The front ball bearing of a servo motor, 85 mm outside, sits in an aluminium flange and stands 0.15 mm proud of the 104 mm boss round it. Something must clamp its outer ring there, against 490 N along the shaft and against creeping when the warm aluminium lets go of it. Four M4 threads, 9 mm deep, are ready in the boss on a 93 mm circle; the ring's face begins at about 73 mm diameter, a 56 mm shaft collar turns inside it, and the winding starts 6.5 mm behind the bearing's face. Four thousand motors are built a year.

A flat ring on four screws does it. It is laser-cut from 4 mm S355, then drilled and countersunk in a jig.

The outside is 104, to match the boss. The bore is 76, so the plate presses only on the outer ring and stays 10 a side clear of the shaft's collar. Because the bearing stands 0.15 proud, the screws pull the plate onto the bearing before it can reach the boss.

Heads 4 tall on top of the plate would stand level with the live winding, which starts only 2.5 behind it, so the screws are countersunk flush. The countersink takes 2.2 of the 4 mm and leaves 1.8 under the head. Four M4 screws at about 4 kN each press far harder than the 490 N that tries to push the bearing out.

The part in CadQuery (millimetres):

```python
"""Bearing retainer."""

import cadquery as cq

CLEARANCE = {3: 3.4, 4: 4.5, 5: 5.5, 8: 9.0}
FLANGE_BOSS_R = 52
FLANGE_THROAT_D = 76
SEAL_SCREW_CIRCLE = 93
RETAINER_T = 4
RETAINER_SINK_D = 2.24 * 4

retainer = (
    cq.Workplane("XY")
    .circle(FLANGE_BOSS_R)
    .circle(FLANGE_THROAT_D / 2)
    .extrude(RETAINER_T)
    .faces(">Z")
    .workplane(origin=(0, 0, RETAINER_T))
    .polarArray(SEAL_SCREW_CIRCLE / 2, 0, 360, 4)
    .cskHole(CLEARANCE[4], RETAINER_SINK_D, 90)
)

result = retainer
```
